Inside a robot's head, one part must hold the face's mechanism in place; 100 a year. Coordinates count from the neck's centre, in mm. The head's post is a plate 20 wide, from 10.5 to 16.5 behind, ending 115.5 up, with M4 threads at 99 and 109. The jaw turns about a cross axis 22 forward, 99 up: its servo, 34 x 20 x 26, has its output face 35.5 to the left, and a 2 mm pin bears it on the right. The eye frame, 19.4 wide at its pivots, tilts on 2 mm pins 67 forward, 155 up; the lids' outer 1.5 mm pins lie on the same line, 48 to the sides. Two servo racks stand at ±39, 120 up. A micro servo, 23 x 12 x 27, tilts the eye frame through a link: its ears sit 5.3 to the left, and its shaft is 14.6 behind, 193 up. A 60 x 52 circuit board goes behind, centred 168 up, and above it a USB hub with screws 12 to the right, 199 and 227 up. The skull's front is screwed on at ±57, 126 up, and its cap from behind at ±18, 127 up. The jaw's peak torque is 2 N m, and the head weighs 15 N.

Eyes, lids and jaw only run freely if their pivots keep their distances, so I put them all on one print in nylon powder instead of a set of brackets. At this number it needs no tooling.

The base is a 4.5 mm deck from 115.5 to 120 mm up. Below it, a socket with walls of 3.7 mm or more slips over the post and takes two M4 screws from behind, so the head is built on the bench and lifts off whole. The jaw servo hangs under the deck on a 4.5 mm plate, with a lug for the pin opposite.

In front, two posts 3 mm thick stand just outside the eye frame, and slim outer posts carry the lids' pins. Behind, an upright wall holds the board on 3 mm bosses.

Small holes print tight, so the pivots are opened by hand drill. Screws that are seldom undone cut their own thread in 1.7 mm holes.

CAD program (CadQuery, mm):

```python
"""Head chassis."""

import math
import cadquery as cq

BOTH = (1, -1)
FAR = 400  # beyond any shell
EYE_Y = -67
EYE_Z = 155
CLEAR = {2: 2.4, 3: 3.4, 4: 4.5, 5: 5.5, 6: 6.6, 8: 9, 10: 11}  # ISO 273
TAPPER_PILOT = 1.7

SERVO_WIDTH = 20
SERVO_LENGTH = 26  # rear face to output face
SERVO_FEET = ((13, 6), (13, -6), (-3, 6), (-3, -6))  # tapped holes in the rear face
SIDE_GAP = 1  # between the jaw and the lug for its pin
HEAD_POST_W = 20
HEAD_POST_Y = (10.5, 16.5)
HEAD_SOCKET_Z, HEAD_SCREWS = 93, (99, 109)  # the head is built on the bench and set on a post, heights from the neck centre
GLUE = 0.1
POST_D = 9
POST_GRIP = 4
FACE_SKIN = 2.5
HEAD_ROWS = ((47, -11, 11, -76, -45, 2), (51, -25, 25, -82, -25, 2), (61, -40, 40, -85, 14, 2), (75, -53, 53, -86, 42, 2), (90, -61, 61, -86, 56, 2.1),
             (120, -70, 70, -87, 72, 2.4), (155, -73, 73, -87, 85, 2.6), (185, -75, 75, -89, 90, 2.5), (215, -71, 71, -83, 86, 2.3),
             (240, -57, 57, -66, 70, 2.1), (252, -42, 42, -48, 54, 2), (259, -28, 28, -31, 38, 2))
HEAD_STEP = 7  # between sections
HEAD_COUNT = 40  # points round a section
HEAD_CROWD = 0.4  # draws the points toward the front
BONES = ((33, 158, 21, 13, -5, 0), (34, 155, 15, 10, 6, 0), (42, 122, 20, 20, 6, 0),  # orbit, eye, cheek
         (0, 90, 27, 18, 3, 0), (0, 60, 18, 11, 5, 0), (0, 128, 13, 20, 6, 0))  # mouth, chin, nose
LINK = 90
LINK_T = 2.2
PLAY = 0.3
TILT_RISE = 25
PIN_D = 2
MICRO_L = 22.8
MICRO_W = 12.2
MICRO_MID = -5.3
MICRO_HOLES = (-19.2, 8.6)
SPLINE_TOP = 13.8
CRANK_CAP = 1.2
RACK_T = 4.5
LINK_OFF = SPLINE_TOP + CRANK_CAP + PLAY  # from a servo's ears to its link
EYE_POST = (10, 13)
LID_LEVER = (16, 19)
RACK_X = LID_LEVER[1] + PLAY + LINK_T + LINK_OFF
RACK_SCREWS = (-4, 39)
DECK_Z, BULKHEAD = (115.5, 120), (45.5, 50)
JAW_Y = -22
JAW_Z = 99
JAW_X = 35.5
SKULL_LUG = (57, 126)
SKULL_LUG_Y = -6
CAP_SCREW = (18, 127)
LID_POST = (48.3, 50.5)
LID_POST_Y = -34
LID_DOWEL = (1.5, 4)
USB_HUB_AT = (-12, 213)
USB_HUB_SCREW = 14
FACE_BOARD_HOLES = (26, 22)
FACE_BOARD_Z = 168
FACE_BOARD_LIFT = 3


def even(rows, step):
    """Rows at even steps, on curves that pass through the given ones and never overshoot them."""
    spans = [math.hypot(b[0] - a[0], max(abs(v - u) for u, v in zip(a[1:5], b[1:5])) / 2) for a, b in zip(rows, rows[1:])]
    rates = [[(v - u) / h for u, v in zip(a, b)] for a, b, h in zip(rows, rows[1:], spans)]
    slopes = [rates[0], *([2 * p * q / (p + q) if p * q > 0 else 0 for p, q in zip(a, b)] for a, b in zip(rates, rates[1:])), rates[-1]]
    out, count = [], max(round(sum(spans) / step), 4)
    for i in range(count + 1):
        s, k = i * sum(spans) / count, 0
        while k < len(spans) - 1 and s > spans[k]:
            s, k = s - spans[k], k + 1
        t, h = s / spans[k], spans[k]
        out.append(tuple((1 + 2 * t) * (1 - t) ** 2 * a + t * (1 - t) ** 2 * h * p + t * t * (3 - 2 * t) * b + t * t * (t - 1) * h * q
                         for a, b, p, q in zip(rows[k], rows[k + 1], slopes[k], slopes[k + 1])))
    return out


def swell(bumps, x, z):
    """The height of soft bumps (x, z, half width, half height, height, slope); those off the middle stand on both sides."""
    return sum(high * math.exp(-((u - cx) / wide) ** 2 - ((z - cz - slope * (u - cx)) / tall) ** 2)
               for cx, cz, wide, tall, high, slope in bumps for u in ((x, -x) if cx else (x,)))


def ring(row):
    """The points of one section, starting behind."""
    z, x0, x1, y0, y1, n = row
    points = []
    for k in range(HEAD_COUNT):
        t = math.tau * (k + 0.5) / HEAD_COUNT - math.pi
        t -= HEAD_CROWD * math.sin(t)
        r = (abs(math.sin(t)) ** n + abs(math.cos(t)) ** n) ** (-1 / n)
        x, y = (x0 + x1 + (x1 - x0) * r * math.sin(t)) / 2, (y0 + y1 - (y1 - y0) * r * math.cos(t)) / 2
        points.append(cq.Vector(x, y - swell(BONES, x, z) * min(max(-y / 50, 0), 1), z))
    return points


def skull(depth):
    """What lies deeper than depth under the skin of the head."""
    grid, wires = [ring(row) for row in even(HEAD_ROWS, HEAD_STEP)], []
    for k, points in enumerate(grid):
        below, above = grid[max(k - 1, 0)], grid[min(k + 1, len(grid) - 1)]
        normals = [(points[(i + 1) % HEAD_COUNT] - points[i - 1]).cross(above[i] - below[i]).normalized() for i in range(HEAD_COUNT)]
        rise = sum(n.z for n in normals) / HEAD_COUNT
        sunk = [p - (cq.Vector(n.x, n.y, 0).normalized() * min((1 - rise * n.z) / math.hypot(n.x, n.y), 3) + cq.Vector(0, 0, rise)) * depth
                for p, n in zip(points, normals)]
        spline = cq.Edge.makeSpline(sunk, periodic=True, parameters=list(range(HEAD_COUNT + 1)))
        wires.append(cq.Wire.assembleEdges([spline]))
    return cq.Workplane(obj=cq.Solid.makeLoft(wires))


def block(xs, ys, zs):
    return cq.Workplane(origin=(xs[0], ys[0], zs[0])).box(xs[1] - xs[0], ys[1] - ys[0], zs[1] - zs[0], centered=False)


def whole(points):
    """A symmetric outline from its half at +x."""
    return (*points, *((-p[0], *p[1:]) for p in reversed(points)))


def outline(points):
    """A sketch through corners (u, v) or (u, v, radius)."""
    spots = [p[:2] for p in points]
    sketch = cq.Sketch().polygon([*spots, spots[0]])
    for u, v, *radius in points:
        if radius:
            sketch = sketch.reset().vertices(cq.NearestToPointSelector((u, v, 0))).fillet(radius[0])
    return sketch.reset()


def bar(plane, a, b, width):
    """A slot on a workplane, its ends centred on a and b."""
    angle = math.degrees(math.atan2(b[1] - a[1], b[0] - a[0]))
    return plane.center((a[0] + b[0]) / 2, (a[1] + b[1]) / 2).slot2D(math.dist(a, b) + width, width, angle)


def across(x):
    """A workplane in (y, z), facing +x."""
    return cq.Workplane("YZ", origin=(x, 0, 0))


def upright(y):
    """A workplane in (x, z), facing the front."""
    return cq.Workplane("XZ", origin=(0, y, 0))


TILT_X = LINK_OFF - EYE_POST[0]
TILT_Y = EYE_Y + LINK * math.cos(math.radians(TILT_RISE))
TILT_Z = EYE_Z + LINK * math.sin(math.radians(TILT_RISE))


def make_head_chassis():
    low, top = DECK_Z
    thick = BULKHEAD[1] - BULKHEAD[0]
    jaw_seat = JAW_X - SERVO_LENGTH
    board = [(a * FACE_BOARD_HOLES[0], FACE_BOARD_Z + b * FACE_BOARD_HOLES[1]) for a in BOTH for b in BOTH]
    (inner, outer), half, (hub_x, hub_z) = HEAD_POST_Y, HEAD_POST_W / 2, USB_HUB_AT

    deck = outline(whole(((22, -75, 20), (53, -40, 16), (53, 16, 20), (36, BULKHEAD[1] + 2, 8))))
    socket = outline(((inner - POST_GRIP, HEAD_SOCKET_Z), (outer + POST_GRIP, HEAD_SOCKET_Z), (outer + POST_GRIP, low), (-6, low)))
    bulkhead = outline(whole(((30, top), (30, FACE_BOARD_Z + 26, 4))))
    eye_post = outline(((EYE_Y - 4, top), (EYE_Y + 9, top), (EYE_Y + 4, EYE_Z - 18), (EYE_Y + 4, EYE_Z + 4, 3.5), (EYE_Y - 4, EYE_Z + 4, 3.5)))
    lid_post = outline(((LID_POST_Y + 6, top), (LID_POST_Y + 6, EYE_Z + 2, 8), (EYE_Y - 2, EYE_Z + 2, 1.8),
                        (EYE_Y - 2, EYE_Z - 1.7, 1.8), (LID_POST_Y, EYE_Z - 10, 6), (LID_POST_Y, top)))
    inside = skull(FACE_SKIN + PLAY)

    chassis = (
        cq.Workplane(origin=(0, 0, low)).placeSketch(deck).extrude(top - low)
        .union(across(-half - POST_GRIP).placeSketch(socket).extrude(2 * (half + POST_GRIP)))
        .union(upright(BULKHEAD[1]).placeSketch(bulkhead).extrude(thick))
        .union(bar(upright(BULKHEAD[1]), (hub_x, FACE_BOARD_Z), (hub_x, hub_z + USB_HUB_SCREW), 14).extrude(thick))
        .union(upright(BULKHEAD[1]).pushPoints(board).circle(5 / 2).extrude(-FACE_BOARD_LIFT))
        .union(block((TILT_X, TILT_X + RACK_T), (TILT_Y - 8.3, BULKHEAD[0]), (top, TILT_Z + 12)))
        .union(block((jaw_seat - RACK_T, jaw_seat), (JAW_Y - 18, JAW_Y + 8), (JAW_Z - SERVO_WIDTH / 2, low)))
        .union(bar(across(SIDE_GAP - JAW_X), (JAW_Y, JAW_Z), (JAW_Y - 7, low - 1), 10).extrude(8))
        .union(block((-EYE_POST[0], EYE_POST[0]), (EYE_Y - 4, EYE_Y - 1), (top, EYE_Z - 12)))
    )

    # the servo's screws, and the driver's way to them
    feet = [(JAW_Y - u, JAW_Z - v) for u, v in SERVO_FEET]
    for start, d in ((jaw_seat, CLEAR[2]), (jaw_seat - RACK_T, 5)):
        chassis = chassis.cut(across(start).pushPoints(feet).circle(d / 2).extrude(-start - JAW_X))

    for side in BOTH:
        x, z = side * SKULL_LUG[0], SKULL_LUG[1]
        lug = bar(upright(SKULL_LUG_Y), (x - side * POST_D, top), (x, z), POST_D - 1).extrude(-POST_GRIP)
        lid = across(side * LID_POST[0]).placeSketch(lid_post).extrude(side * (LID_POST[1] - LID_POST[0]))
        rack_screws = [(side * (RACK_X + RACK_T / 2), y) for y in RACK_SCREWS]
        chassis = (
            chassis
            .union(across(side * EYE_POST[0]).placeSketch(eye_post).extrude(side * (EYE_POST[1] - EYE_POST[0])))
            .union(lug)
            .union(lid.intersect(inside))
            .cut(upright(SKULL_LUG_Y).center(x, z).circle(CLEAR[3] / 2).extrude(-POST_GRIP))
            .cut(cq.Workplane(origin=(0, 0, low)).pushPoints(rack_screws).circle(TAPPER_PILOT / 2).extrude(top - low))
        )

    # the socket for the head's post
    chassis = (
        chassis
        .cut(block((-half - PLAY / 2, half + PLAY / 2), (inner - PLAY, outer), (0, low)))
        .cut(upright(inner).pushPoints([(0, z) for z in HEAD_SCREWS]).circle(CLEAR[4] / 2).extrude(-FAR))
    )

    # screws in the bulkhead, and the opening beside it
    screws = [*board, *((hub_x, hub_z + side * USB_HUB_SCREW) for side in BOTH), *((side * CAP_SCREW[0], CAP_SCREW[1]) for side in BOTH)]
    chassis = (
        chassis
        .cut(upright(BULKHEAD[0]).pushPoints(screws).circle(TAPPER_PILOT / 2).extrude(-FAR))
        .cut(across(0).center(27, 148).circle(26 / 2).extrude(20))
    )

    # Holes for pins. They print small, and are opened to size with a hand drill at the bench.
    chassis = (
        chassis
        .cut(across(SIDE_GAP - JAW_X).center(JAW_Y, JAW_Z).circle(PIN_D / 2).extrude(8))
        .cut(across(-EYE_POST[1]).center(EYE_Y, EYE_Z).circle((PIN_D + GLUE) / 2).extrude(2 * EYE_POST[1]))
    )
    for side in BOTH:
        chassis = chassis.cut(across(side * LID_POST[1]).center(EYE_Y, EYE_Z).circle((LID_DOWEL[0] + GLUE) / 2).extrude(-side * 3))

    # the tilt servo's window and screws
    ears = across(TILT_X).center(TILT_Y, TILT_Z)
    return (
        chassis
        .cut(ears.pushPoints([(0, MICRO_MID)]).rect(MICRO_W + 0.5, MICRO_L + 0.5).extrude(RACK_T))
        .cut(across(TILT_X).pushPoints([(TILT_Y, TILT_Z + z) for z in MICRO_HOLES]).circle(TAPPER_PILOT / 2).extrude(RACK_T))
    )


result = make_head_chassis()
```
